This part is the floor of a refrigerator's cold space, with a step at the rear that clears the compressor. Heights are from the room floor, depths from the cabinet's front face.

The finished floor is at 148 mm. The machine bay beneath begins 351 mm deep and reaches 254 mm high, and needs 46 mm of insulation over its front and top. The side walls' inner faces are 508 mm apart and the rear wall's is 481 mm deep. These walls are 0.6 mm thick and end just above your surface. At the front, a plastic frame offers a rebate from 20 to 28 mm deep, matched to your sheet.

Foam is injected behind it under pressure and stays there, so the hidden face can never be repaired. Shelves don't stand on it, but spills collect on it, and it is wiped with detergent and ethanol. Quantity: 1,000 a year.

The insulation sets the step: its face is at 351 − 46 = 305 mm, and its top at 254 + 46 = 300 mm. I fold floor, riser and step top from one sheet, so no seam crosses the places where spills collect.

Foam supports the whole underside and no shelf stands on it, so 0.6 mm is enough. The sheet is galvanised DX51D, since its hidden face can't be reached again, and it is powder-coated after welding.

Flanges 10 mm wide lie outside the side and rear walls. The foam's pressure then pushes them against the walls, and they take the spot welds. They stop short of the folds, and start at 30 mm to clear the front frame. The remaining seam runs round the edge, where a bead of silicone can reach it.

Laser cutting and folding suit this quantity without a forming tool.

The part in CadQuery (millimetres):

```python
"""Liner floor."""

import cadquery as cq

THIN = 0.6
WIDTH = 600
DEPTH = 527
WALL = 46
LAP = 20
Z_FLOOR = 148
X_OUT = WIDTH / 2
X_IN = X_OUT - WALL
Y_LINER = DEPTH - WALL
Y_STEP, Z_STEP = 305, 300  # step over the compressor
Y_LINER_EDGE = 20
Y_BREAKER = 28


def bent(plane, points, t, span):
    """A bent strip of sheet: the points follow one face, and the metal lies to their left.

    The span is measured along the plane's normal.
    """
    face = [cq.Vector(*p) for p in points]
    ways = [(b - a).normalized() for a, b in zip(face, face[1:])]
    left = [cq.Vector(-d.y, d.x, 0) for d in ways]
    back = [p + (a + b) * (t / (1 + a.dot(b))) for p, a, b in zip(face, left[:1] + left, left + left[-1:])]
    length = span[1] - span[0]
    section = cq.Workplane(plane).workplane(offset=span[0])
    strip = section.polyline([(p.x, p.y) for p in face + back[::-1]]).close().extrude(length)
    for p, q, a, b in zip(face[1:], back[1:], left, left[1:]):
        inner, outer = (q, p) if a.cross(b).z > 0 else (p, q)
        for corner, radius in ((inner, t), (outer, 2 * t)):
            middle = section.plane.toWorldCoords((corner.x, corner.y, length / 2))
            strip = strip.edges(cq.selectors.NearestToPointSelector(middle.toTuple())).fillet(radius)
    return strip


def vee(a, b, base, tip):
    """The outer face of a U from a to b, with the metal inside."""
    points = [(a, tip), (a, base), (b, base), (b, tip)]
    return points if tip > base else points[::-1]


x, y, y_step, z, z_step = X_IN + 2 * THIN, Y_LINER + 2 * THIN, Y_STEP + THIN, Z_FLOOR - THIN, Z_STEP - THIN
result = (
    bent("YZ", [(Y_LINER_EDGE, z), (y_step, z), (y_step, z_step), (y, z_step), (y, z_step + LAP / 2)], THIN, (-X_IN, X_IN))
    .union(bent("XZ", vee(-x, x, z, z + LAP / 2), THIN, (-(y_step - LAP / 2 - 1), -(Y_BREAKER + 2))))
    .union(bent("XY", vee(-x, x, y_step, y_step - LAP / 2), THIN, (Z_FLOOR + 2, Z_STEP - 3)))
    .union(bent("XZ", vee(-x, x, z_step, z_step + LAP / 2), THIN, (-(Y_LINER - 2), -(Y_STEP + 3))))
)
```
